- Holds one end of a cable duct that crosses a machine frame near the floor.
- Datum: the post's inner face and the underside of the duct.
- Post: 80 wide, with two vertical 8 mm slots, 20 to each side of its middle; M6 slot nuts can sit at any height below the duct.
- Duct: 80 wide, flat underneath, with one M6 through-bolt on its centre line, 95 out from the post. Its lock nut must be reachable from below.
- The duct and its leads weigh little, but a fitter may step on it: 800 N at the bolt, without a lasting bend.
- Indoors, dry.
- Needed: 80 a year.

The step load settles this piece. It is a plain angle, laser cut from S235, bent once and zinc plated. One leg lies under the duct and reaches 110 mm, 15 past the bolt. The other runs 50 mm down the post.

At 72 mm wide it stays inside the 80 mm post and duct. With 6 mm plate the bending stress is highest across the upright leg's two screw holes: 800 x 92 / ((72 − 13.2) x 6² / 6) = 209 MPa, below the steel's 235. With 5 mm it would be about 300, and the bracket would stay bent.

Two 6.6 mm holes at ±20 meet the post's slots, 32 mm below the duct. That leaves 18 mm of leg below the screws to bear on the post when the load tries to pull the top away. The third 6.6 mm hole takes the duct's bolt, with open space under it for the nut. The inside bend radius equals the thickness.

The part in build123d (millimetres):

```python
"""Duct bracket."""

from build123d import *

GRID = 40
HALF = GRID / 2
CLEAR = {4: 4.5, 5: 5.5, 6: 6.6, 8: 9, 10: 11, 12: 13, 16: 17}
WIDTH = 1040
SIDE_Y = WIDTH / 2
POST_Y = SIDE_Y - HALF
DUCT_BRACKET_T = 6
DUCT_SCREW_Y = 385
X, Y, Z = Vector(1, 0, 0), Vector(0, 1, 0), Vector(0, 0, 1)


def spot(origin, z=Z, x=None):
    """A place with its z (and x) axis along the given directions."""
    z = Vector(z)
    return Location(Plane(origin, x_dir=x or (Y if abs(z.X) > 0.9 else X), z_dir=z))


def bent_section(line, t, r):
    """Section of a bent strip in the XZ plane: the metal lies to the left of line, and bends with the inside radius r."""
    corners = [Vector(*p) for p in line]
    ways = [(b - a).normalized() for a, b in zip(corners, corners[1:])]
    lefts = [Z.cross(w) for w in (ways[0], *ways, ways[-1])]
    other = [p + (a + b) * (t / (1 + a.dot(b))) for p, a, b in zip(corners, lefts, lefts[1:])]
    with BuildSketch(Plane.XZ) as section:
        Polygon(*corners, *other[::-1], align=None)
        for k in range(1, len(corners) - 1):
            inside, outside = (other[k], corners[k]) if ways[k - 1].cross(ways[k]).Z > 0 else (corners[k], other[k])
            fillet(section.vertices().sort_by_distance(inside)[0], r)
            fillet(section.vertices().sort_by_distance(outside)[0], r + t)
    return section.sketch


reach = POST_Y - HALF - DUCT_SCREW_Y
with BuildPart() as bracket:
    extrude(bent_section([(reach + 15, 0), (0, 0), (0, -50)], DUCT_BRACKET_T, DUCT_BRACKET_T), GRID - 4, both=True)
    with Locations((reach, 0)):
        Hole(CLEAR[6] / 2)
    with Locations(*[spot((0, s * HALF, -32), X) for s in (-1, 1)]):
        Hole(CLEAR[6] / 2)

result = bracket.part
```
